- Base of a plate reader's dark, heated chamber. A foil heater is glued underneath; the floor must spread its heat.
- Datum: front left leg; x right, y back. Four M4 legs form a 341 x 198 mm rectangle.
- Two rails along y, at x = 50 and 320: M3 screws at y = 90, 140, 190. Travel stops, M3: (50, 78.3), (50, 201.7).
- Belt motor below, at (140, 52): 22 mm pilot, M3 on a 31 mm square, 3 mm of adjustment along y. Idler, M3: (140, 192). Home sensor: M3 at (140, 71), peg 3.8 mm at (140, 79). A rubber collar 2 mm high, glued on round the motor's and sensor's holes, keeps spills out of them.
- Read head posts, M3: (190, 64), (246, 64).
- Passages: 8 mm at (207, 64), (229, 64) and, for the drain, (158, 15); 14 mm at (-10, 45).
- Hood, M4: x = -15, 160, 335 at y = -44.5 and 220. It covers x = -42 to 359, y = -50 to 225.5.
- Carries about 40 N; spills; 50 °C; 1,000 a year.

The rails and the read head are screwed to this floor, so one flat plate sets how they stand to each other. I laser-cut it from 5052 aluminium, which spreads the heater's warmth, then tap it in a jig and anodise it black against stray light. A changed hole costs only a new cutting file.

- **Thickness:** 4 mm. The 40 N load and the plate's own 12 N, spread between legs 341 mm apart, bow it by 5FL³/384EI = 0.26 mm. At 2 mm the same load would give eight times that. It also gives an M4 thread more than five turns, so rails, posts and hood need no nuts.
- **Outline:** 401 x 275.5 mm, the hood's own footprint, so the flanges seat along their full width.
- **Motor:** the pilot hole and four screw holes are slots, 3 mm longer than wide. The motor slides in them to tighten the belt.

The floor is level, so liquid that doesn't reach the drain must be wiped out.

The part in FreeCAD (millimetres):

```python
"""Chamber floor.

x right, y back, z up. The front left leg, the brief's datum, is at (60, 60); the plate's underside is at z = 65.
"""

import FreeCAD as App
import Part
from FreeCAD import Vector

LEGS = [(60, 60), (401, 60), (60, 258), (401, 258)]
DRAIN = (218, 75)
HOOD_X = (18, 419)
HOOD_Y = (24, 271.5)
FLANGE = 14
FLOOR_Z = (65, 69)
HOOD_SCREWS = [(x, y) for x in (45, 220, 395) for y in (HOOD_Y[0] - 8.5, HOOD_Y[1] + 8.5)]
Y_TRAVEL = (-16, 56)
Y_CARRIAGES = [(110, 180), (380, 180)]
CARRIAGE_L = 45.4
Y_RAIL = 117
RAIL_PITCH = 25
Y_MOTOR = (200, 112)
Y_IDLER = (200, 252)
Y_CLAMP = (200, 172)
TOP_HEAD = (267, 124)
BOTTOM_HEAD = (289, 124)
HEAD_POSTS = [(250, 124), (306, 124)]
GROMMET_AT = (50, 105)
GROMMETS = {"Grommet": (14, 10), "Head grommet": (8, 5)}
SENSOR_PEG = 8
STOP_D = 6
AXIS_MOTOR = (42.3, 20, 31, 3, 22, 5, 22, 15, 4.5)


def mid(span):
    return sum(span) / 2


def grown(span, by):
    return span[0] - by, span[1] + by


def about(centre, size):
    return centre - size / 2, centre + size / 2


def corners(at, dx, dy):
    return [(x, y) for x in about(at[0], dx) for y in about(at[1], dy)]


def block(x, y, z, r):
    """A box with its upright edges rounded."""
    box = Part.makeBox(x[1] - x[0], y[1] - y[0], z[1] - z[0], Vector(x[0], y[0], z[0]))
    upright = [e for e in box.Edges if e.BoundBox.ZLength > (z[1] - z[0]) / 2]
    return box.makeFillet(r, upright)


def holes(points, d, z):
    return [Part.makeCylinder(d / 2, z[1] - z[0], Vector(x, y, z[0])) for x, y in points]


def rail_holes(length):
    count = int((length - 10) // RAIL_PITCH) + 1
    return [(k - (count - 1) / 2) * RAIL_PITCH for k in range(count)]


Y_RAILS_AT = [(x, y + mid(Y_TRAVEL)) for x, y in Y_CARRIAGES]
Y_RAIL_SCREWS = [(x, y + u) for x, y in Y_RAILS_AT for u in rail_holes(Y_RAIL)[::2]]
Y_STOPS = [(Y_CARRIAGES[0][0], Y_CARRIAGES[0][1] + t + way * (CARRIAGE_L + STOP_D) / 2) for t, way in zip(Y_TRAVEL, (-1, 1))]
Y_SENSOR = (Y_CLAMP[0], Y_CLAMP[1] + Y_TRAVEL[0] - 25)
Y_PEG = (Y_SENSOR[0], Y_SENSOR[1] + SENSOR_PEG)
FLOOR_TAPS = {4: HOOD_SCREWS, 3: Y_RAIL_SCREWS + Y_STOPS + HEAD_POSTS + [Y_IDLER, Y_SENSOR]}


def tapped(taps, z):
    return [hole for d, points in taps.items() for hole in holes(points, d, z)]


def slots(points, length, width, z):
    """Slots that run along y, length measured over the round ends."""
    r = width / 2
    solids = []
    for x, y in points:
        low, high = about(y, length - width)
        a, b = Vector(x + r, low, z[0]), Vector(x + r, high, z[0])
        c, d = Vector(x - r, high, z[0]), Vector(x - r, low, z[0])
        outline = Part.Wire([
            Part.LineSegment(a, b).toShape(),
            Part.Arc(b, Vector(x, high + r, z[0]), c).toShape(),
            Part.LineSegment(c, d).toShape(),
            Part.Arc(d, Vector(x, low - r, z[0]), a).toShape(),
        ])
        solids.append(Part.Face(outline).extrude(Vector(0, 0, z[1] - z[0])))
    return solids


floor = block(HOOD_X, grown(HOOD_Y, FLANGE), FLOOR_Z, 3)
cuts = holes(LEGS, 4.5, FLOOR_Z)
cuts += holes([DRAIN], 8, FLOOR_Z)
cuts += holes([Y_PEG], 4, FLOOR_Z)
cuts += holes([TOP_HEAD, BOTTOM_HEAD], GROMMETS["Head grommet"][0], FLOOR_Z)
cuts += holes([GROMMET_AT], GROMMETS["Grommet"][0], FLOOR_Z)
cuts += slots([Y_MOTOR], 25.5, 22.5, FLOOR_Z)  # the motor slides to tighten the belt
cuts += slots(corners(Y_MOTOR, AXIS_MOTOR[2], AXIS_MOTOR[2]), 6.6, 3.6, FLOOR_Z)
cuts += tapped(FLOOR_TAPS, FLOOR_Z)

result = floor.cut(cuts)
Part.show(result)
```
